- Connects a meter's relay to the outgoing live cable: 80 A, at 3.5 A/mm² or less, with as few joints as possible.
- Datum: terminal centre line (x), lower cable face (y), relay floor (z), on which this part lies.
- A cage, 10.4 mm wide inside, clamps the cable to its back from y = 4 to 27; two M5 screws bear on its front.
- It passes a slot 9.4 x 2.7 mm in the terminal block from y = 33 to 35.5, then an opening 12.2 x 2.5 mm in the relay's wall from y = 65.5 to 67.
- A relay peg, 2.4 mm thick, stands at x = 0, y = 68.
- Two fixed silver contacts with 2.5 mm shanks sit on an upright face at y = 79.5, at z = 11.3 and 19.7. The moving contacts press them toward the cable end with 10 N in total.
- Relay roof: z = 24.
- 200,000 pieces each year.

Fewest joints means that one piece should be cable tongue and contact carrier at once. A copper stamping with a single bend does both.

The tongue is 9.2 x 2.5 mm to suit the block's slot: 80 / 23 = 3.5 A/mm². Beyond the block it widens to 12 mm, the most that the relay's opening passes with 0.2 mm of play. The 2.6 mm hole over the peg is the tightest place there: 80 / (9.4 x 2.5) = 3.4 A/mm².

Inside the relay the bar turns up, with an inner radius of one thickness, 2.5 mm. The flange ends at z = 23.5, just under the roof. Two 2.6 mm holes take the contacts' shanks, which are riveted over behind.

The contact force acts on average 13 mm above the flat part: 10 x 13 / 12.5 = 10 MPa in the 12 x 2.5 mm section. So the flange hardly yields, and the contacts keep their position.

CAD program (build123d, mm):

```python
"""Load bar. Here the cable face, the brief's y = 0, lies at y = 27."""

from contextlib import contextmanager
from build123d import *

LOW = 59
RIM = 3.5
PLAY = 0.2
BLOCK_LOW = 27
BAR_Z, BAR_T, BAR_W, BAR_R, TAB_W, TAB_NOSE, TAB_END = 16, 2.5, 12, 2.5, 9.2, (7.6, 2.5), BLOCK_LOW + 1.5
BAR_START = LOW + RIM + PLAY
SHUNT_Y = 86
RELAY_H = 12
PIVOT = (18.5, 124.5, BAR_Z + RELAY_H)
PEG_Y = -29.5
PEG_D = 2.6
FLANGE_Y = -18
FLANGE_TOP = 11.5
TIP_HOLE = 2.6
TIPS = (-4.2, 4.2)
BLADE_Z = 3.5


@contextmanager
def pad(start, end, draft=0, plane=Plane.XY, mode=Mode.ADD):
    """Extrudes the sketch drawn inside it from start to end; draft narrows it on the way."""
    with BuildSketch(plane.offset(start)) as sketch:
        yield
    faces = [face if end > start else -face for face in sketch.sketch.faces()]
    extrude(faces, abs(end - start), taper=draft, mode=mode)


def pocket(start, end, draft=0, plane=Plane.XY):
    return pad(start, end, draft, plane, Mode.SUBTRACT)


def discs(d, *places, mode=Mode.ADD):
    with Locations(*places or [(0, 0)]):
        Circle(d / 2, mode=mode)


def shape(*corners, mode=Mode.ADD):
    """A polygon; a third number rounds that corner."""
    with BuildSketch() as sketch:
        Polygon(*[corner[:2] for corner in corners], align=None)
        for x, y, radius in (corner for corner in corners if len(corner) == 3):
            fillet(sketch.vertices().sort_by_distance((x, y, 0))[0], radius)
    add(sketch.sketch, mode=mode)


def mirrored(*half):
    return [*half, *[(-x, *rest) for x, *rest in reversed(half)]]


def strip(points, thickness, radius):
    """The section of a bent strip, from the corners of its middle line and its inner radius."""
    with BuildLine() as middle:
        FilletPolyline(*points, radius=radius + thickness / 2)
    trace(middle.edges(), thickness)


def tongue(x=0):
    """The tapered nose of a terminal's tongue, from left to right."""
    nose, length = TAB_NOSE
    return [(x - TAB_W / 2, TAB_END + length), (x - nose / 2, TAB_END), (x + nose / 2, TAB_END), (x + TAB_W / 2, TAB_END + length)]


def bar_outline(end):
    """A terminal's tongue, and the bar that it widens to."""
    return tongue() + mirrored((TAB_W / 2, BAR_START), (BAR_W / 2, BAR_START + 2), (BAR_W / 2, end))


def flange_line(start, face):
    """Middle line of a bar that turns up inside the relay."""
    y = PIVOT[1] + face - BAR_T / 2
    return [(start, BAR_T / 2), (y, BAR_T / 2), (y, RELAY_H + FLANGE_TOP)]


with BuildPart() as bar:
    with pad(0, BAR_T):
        shape(*bar_outline(SHUNT_Y))
    with pad(-BAR_W / 2, BAR_W / 2, plane=Plane.YZ):
        strip(flange_line(SHUNT_Y, FLANGE_Y), BAR_T, BAR_R)
    with pocket(0, BAR_T):
        discs(PEG_D, (0, PIVOT[1] + PEG_Y))
    with pocket(-SHUNT_Y, -PIVOT[1], plane=Plane.XZ):
        discs(TIP_HOLE, *[(0, RELAY_H + BLADE_Z + z) for z in TIPS])

result = bar.part
```
